This catch hangs under the cover of a bus plug and locks it while the switch is on. A screw through the cover turns it 20° anticlockwise, seen from above, to override the lock.

Datum: the screw's axis and the cover's inner face; x to the right, y toward the hinge.

- Screw: 8 mm shank with flats 6.5 mm apart, facing ±y. Keep 0.25 mm below the cover.
- Interlock bar: its ear, 3 mm thick, lies between y = −36.5 and −33.5. Off, it ends at x = −2. On, it reaches x = 8, at 13.5 to 22 mm depth, and must stop the cover from lifting.
- Stop: a fixed pin with a 6.5 mm foot at (0, 17).
- Return spring: from a small pin under the catch at (−18, 4) to one on the cover at (−18, 56).
- A cam lobe of 9 mm radius, centred at x = −8 and 37 mm deep, must be cleared.

Hand loads only, indoors; 3,000 a year.

The screw turns the catch in the cover's plane, but the ear comes sideways, well below it. So the part is a flat plate with one leg bent down: 3 mm S235, laser cut, bent once, and zinc plated after its spring pin is welded on.

The leg stands just right of the axis, where the ear ends short of it when off and passes through it when on. A notch 15 mm high, open at the front edge, lets the ear in. Below the notch 8 mm of leg remains, and that lip comes up under the ear if someone lifts the cover. The leg ends 31 mm below the plate's top and clears the cam's lobe by 1 mm.

Turning the catch 20° swings the leg's front edge by 38 × sin 20° = 13 mm, past the end of the ear, and the cover is free.

A curved slot round the stop pin's foot limits the turn to those 20°. The screw's hole has flats 6.7 mm apart, so the screw drives it with little play.

The part in build123d (millimetres):

```python
"""Cover catch. Origin on the screw's axis at the plate's top, 0.25 mm below the cover's inner face; z points up."""

from math import degrees
from build123d import *

LEVER = 3
PIVOT_D = 8
DEFEAT_AT = (90, 44)
DEFEAT_FLATS = 6.5
DEFEAT_TURN = 20
CATCH_STOP_R = 17
CATCH_STOP_ANGLE = 90
PIN_FLANGE = 6.5


def bent(t, *points, radius=None):
    """Section of a bent sheet from the corners of its middle line; the inside radius is t unless given."""
    with BuildLine() as middle:
        FilletPolyline(*points, radius=radius or 1.5 * t)
    skin = middle.wire().offset_2d(t / 2, side=Side.LEFT, closed=False)
    other = middle.wire().offset_2d(t / 2, side=Side.RIGHT, closed=False)
    ends = [Edge.make_line(skin @ u, min(other @ 0, other @ 1, key=lambda p: (p - skin @ u).length)) for u in (0, 1)]
    face = Face(Wire([*skin.edges(), *other.edges(), *ends]))
    return face if face.normal_at().Z > 0 else -face


def arc_slot(r, start, sweep, width, pin_d):
    """A curved slot whose ends stop a pin after the given sweep."""
    trim = degrees((width - pin_d) / 2 / r)
    with BuildSketch() as slot:
        SlotArc(CenterArc((0, 0), r, start + trim, sweep - 2 * trim, mode=Mode.PRIVATE), width)
    return slot.sketch


def defeat_section(play=0):
    with BuildSketch() as section:
        Circle(PIVOT_D / 2 + play)
        Rectangle(2 * PIVOT_D, DEFEAT_FLATS + 2 * play, mode=Mode.INTERSECT)
    return section.sketch


tip = 6 - DEFEAT_AT[1]
with BuildPart() as catch:
    with BuildSketch(Plane.XZ.offset(-tip)):
        add(bent(LEVER, (-10, -LEVER / 2), (2, -LEVER / 2), (2, -31)))
    extrude(amount=-18)
    with BuildSketch():
        Polygon((-21, tip + 5), (-10, tip), (-3, tip), (-3, tip + 21), (10, -6), (15, 18), (8, 26), (-6, 26), (-25, 8), (-25, 0),
                (-21, -10), align=None)
        add(defeat_section(0.1), mode=Mode.SUBTRACT)
        add(arc_slot(CATCH_STOP_R, CATCH_STOP_ANGLE - DEFEAT_TURN, DEFEAT_TURN, PIN_FLANGE + 0.5, PIN_FLANGE), mode=Mode.SUBTRACT)
    extrude(amount=-LEVER)
    with BuildSketch(Plane.YZ):  # the bar's ear enters here
        with Locations((tip, -15.5)):
            RectangleRounded(16, 15, 1)
    extrude(amount=5, mode=Mode.SUBTRACT)

result = catch.part
```
